This wheel drives a rubber track from a hub turning at 75 rpm. The machine should travel at 2.5 to 4 km/h.

The track's pitch is 60 mm, measured on cords that lie 12 mm outside its inner face. It has windows 34 long and 24 wide, with steel cores 26 long between them. Guide horns leave 26 mm free in the middle. The axle is 234 mm above the ground and the track reaches 32 mm beyond its inner face; keep 80 mm under it.

The hub has a 59.96 mm pilot, a 104 mm flange and six M10 threads on an 82 mm circle. Peak torque is 400 N m. Sand and grit get in constantly, and the wheel must be replaceable without the hub. 120 a year.

Twelve teeth give 0.72 m a turn and 3.2 km/h. The cords then run at a radius of 114.6, so the root circle on which the cores sit has a radius of 102.6. That leaves 99 mm under the track.

Grit is what ends a sprocket's life. At peak torque one tooth takes 3.5 kN, which bends its root by only about 21 MPa. So I choose 450 HB wear plate for hardness and cut it by laser, with no gear cutting.

It is 20 thick and clears the windows by 2 mm a side. The teeth are 18 high and taper to 12 at the tip, with rounded corners, to find the windows easily. Between them the root circle leaves about 29 mm for each 26 mm core.

The 60 mm bore is machined after cutting, since it centres the wheel. Six drilled holes take the screws, so only this plate is replaced. Six 28 mm holes save weight.

The part in OpenSCAD (millimetres):

```openscad
// Sprocket.

$fn = 96;

PITCH = 60;
TRACK_IN = 12;
TEETH = 12;
SPROCKET_T = 20;
TOOTH_H = 18;
TOOTH_FOOT = 27;  // the track's steel cores seat on the root circle, with play between the teeth
TOOTH_TIP = 12;
TIP_R = 5;
SPROCKET_R = TEETH * PITCH / (2 * PI) - TRACK_IN;
HUB_D = 60;
HUB_PCD = 82;
HUB_BOLTS = 6;
CLEAR_M10 = 11;  // ISO 273

tip = SPROCKET_R + TOOTH_H;

module circle_of(pcd, count, start = 0) {
    for (k = [0 : count - 1])
        rotate(start + 360 * k / count)
            translate([pcd / 2, 0])
                children();
}

// A tapered tooth along +x, its tip corners rounded.
module tooth() {
    foot = SPROCKET_R - 4;
    flank = atan2((TOOTH_FOOT - TOOTH_TIP) / 2, tip - foot);
    y = TOOTH_TIP / 2 - TIP_R * tan((90 - flank) / 2);
    hull() {
        polygon([
            [foot, -TOOTH_FOOT / 2],
            [tip - TIP_R, 0],
            [foot, TOOTH_FOOT / 2]
        ]);
        for (side = [-1, 1])
            translate([tip - TIP_R, side * y])
                circle(TIP_R);
    }
}

linear_extrude(SPROCKET_T)
    difference() {
        union() {
            circle(SPROCKET_R, $fn = 360);
            circle_of(0, TEETH) tooth();
        }
        circle_of(150, HUB_BOLTS, 30) circle(14);
        circle(HUB_D / 2);
        circle_of(HUB_PCD, HUB_BOLTS) circle(CLEAR_M10 / 2);
    }
```
